The key of a small disc-type lock has to line up seven discs by turning each through its own angle. Datum: its tip, on the axis of turning.

- Keyholes: 6.7 x 2.7 mm. The tip bottoms in a round seat, 6.6 mm across at its floor.
- Discs are 1 mm thick. The first starts at 1 mm from the tip, the others follow every 1.4 mm.
- Free turn before each disc is taken along, from the tip: 0, 40, 20, 60, 20, 40, 0 degrees, clockwise. The five inner values change from lock to lock.
- Discs may stand slightly out of line when it enters.
- The lock's face is 14.3 mm from the tip.
- A plastic head, 22 x 20 x 4.5 mm, is moulded on from 17.5 mm, with a ring hole at 30 mm. It must not pull off.
- Torque about 0.1 N m; allow 0.3 for a dirty lock.
- Two per lock, 200,000 a year.

The code changes with every lock, so the blank must be common and the cuts quick. I blank it from 2.5 mm brass strip and saw the code with flat cuts, each tilted by its disc's free angle. Nickel plating protects it in the pocket.

The blade is 6 mm wide. Each cut is 1.8 mm long, which clears its disc by 0.4 mm on both sides and stops at the faces of the next ones. Where the cut is steepest, a core about 2.5 mm thick remains. At 0.3 N m it sees 300 / (0.208 x 2.5³) = 92 MPa, which hard brass bears; a much harder twist would bend it.

A 0.8 mm bevel round the tip turns stray discs into line as it enters. The blade is 19 mm long, so the bow stays clear of the lock's face. The bow is 19 x 17 mm with a 6.5 mm hole; the plastic flows through it round the smaller ring hole and cannot pull off.

CAD program (CadQuery, mm):

```python
"""Key."""

import cadquery as cq

CODE = (0, 2, 1, 3, 1, 2, 0)
CODE_STEP = 20
DISC_T = 1
SPACER_H = 0.4
PITCH = DISC_T + SPACER_H
TIP_SEAT = 1
BLADE_W = 6
BLADE_T = 2.5
BLADE_L = 19
BOW_W = 19
BOW_L = 17
RING_Z = 30
CUT_W = 1.8
TIP_BEVEL = 0.8
KEY_CUTS = [(TIP_SEAT + i * PITCH + DISC_T / 2, cut * CODE_STEP) for i, cut in enumerate(CODE) if cut]  # from the tip, angle


def key_blank():
    bow = (
        cq.Workplane("XY", origin=(0, 0, BLADE_L))
        .box(BOW_W, BLADE_T, BOW_L, centered=(True, True, False))
        .edges("|Y")
        .fillet(4)
    )
    neck = cq.selectors.BoxSelector(
        (-BLADE_W / 2 - 0.1, -BLADE_T, BLADE_L - 0.1),
        (BLADE_W / 2 + 0.1, BLADE_T, BLADE_L + 0.1),
    )
    return (
        cq.Workplane("XY")
        .box(BLADE_W, BLADE_T, BLADE_L + 1, centered=(True, True, False))
        .union(bow)
        .edges("|Y")
        .edges(neck)
        .fillet(0.5)
        .faces("<Y")
        .workplane(origin=(0, 0, RING_Z))
        .hole(2 * 3.25)
    )


# its tip bottoms in the lock's round seat; a cut lets it turn by that angle before it takes the disc along
key = key_blank().faces("<Z").edges().chamfer(TIP_BEVEL)  # the bevel turns a stray disc into line
for z, angle in KEY_CUTS:
    key = key.cut(
        cq.Workplane("XY", origin=(0, 0, z))
        .transformed(rotate=(0, 0, angle))
        .pushPoints([(0, BLADE_T), (0, -BLADE_T)])
        .box(2 * BLADE_W, BLADE_T, CUT_W)
    )

result = key
```
